- Eight propellers lift a small aircraft, and each carbon hub needs its screws' force spread over its face. That makes 800 of these a year.
- Hub: 76 mm across, 20 mm thick, flat face.
- Six M6 screws on a 50 mm circle, evenly spaced, pass through this part and the hub into the motor. Their button heads are 10.5 mm across, and each clamps with 4 kN.
- The motor's shaft, 20 mm nominal with a sliding fit, stands 3 mm out of the hub's face and can centre the part.
- The hub may be pressed with 20 MPa at most.
- Drive torque: up to 29 N m, carried by friction in the clamped joint.
- It turns at up to 4,900 rpm, outdoors, so it must run true and not corrode.

A screw head alone presses on about 52 mm², so 4 kN would put 76 MPa on the carbon. A disc 72 mm across, less its holes and the bore's chamfer, bears on 3,520 mm². The six screws' 24 kN then average 6.8 MPa. Near the screws it is more: spread at 45° through the disc's 4 mm, each head's 4 kN reaches a circle 18.5 mm across, which is 235 mm² without the hole, and presses with about 17 MPa. That is under the 20 MPa allowed, but with little to spare, so the disc must not be made thinner. With a friction coefficient of 0.15 the same clamping holds 24,000 × 0.15 × 0.025 = 90 N m, three times the drive torque.

I turn it from 6061-T6 bar, which makes bore and rim concentric in one clamping and so keeps it in balance. The six 6.6 mm holes are drilled in a jig, and the part is anodised against the weather.

The disc is 4 mm thick, so the shaft's 3 mm end centres it without standing out. The bore is 20 mm, with a 0.5 mm chamfer on the hub side to lead it on. The outer rim has the same chamfer. The disc stays 2 mm inside the hub's edge.

The part in FreeCAD (millimetres):

```python
"""Crush plate."""

from math import cos, radians, sin

import FreeCAD as App
import Part
from FreeCAD import Vector

FAR = 800  # length of a cut that goes right through
LEAD_IN = 0.5  # chamfer at bores, spigots and shaft ends
CLEARANCE = {3: 3.4, 4: 4.5, 5: 5.5, 6: 6.6, 8: 9}  # ISO 273 medium
PROP_CIRCLE, PROP_SCREWS = 50, 6  # hub face: 6 x M6 on a 50 circle, 20 pilot
CRUSH_D, CRUSH_THICK = 72, 4
SHAFT_D = 20


def polar(radius, angle):
    return radius * cos(radians(angle)), radius * sin(radians(angle))


def bolt_circle(d, count, first=0):
    return [polar(d / 2, first + 360 * k / count) for k in range(count)]


def holes(d, points, low=-FAR, high=FAR):
    return [Part.makeCylinder(d / 2, high - low, Vector(u, v, low)) for u, v in points]


def rim(shape, d, z):
    """The circular edges of diameter d at height z."""
    return [
        e for e in shape.Edges
        if isinstance(e.Curve, Part.Circle)
        and abs(e.Curve.Radius - d / 2) < 1e-6
        and abs(e.Curve.Center.z - z) < 1e-6
    ]


PROP_HOLES = bolt_circle(PROP_CIRCLE, PROP_SCREWS, 30)

plate = Part.makeCylinder(CRUSH_D / 2, CRUSH_THICK)
plate = plate.cut(holes(SHAFT_D, [(0, 0)])[0])
plate = plate.makeChamfer(LEAD_IN, rim(plate, CRUSH_D, CRUSH_THICK) + rim(plate, SHAFT_D, 0))
plate = plate.cut(holes(CLEARANCE[6], PROP_HOLES))

result = plate
Part.show(result)
```
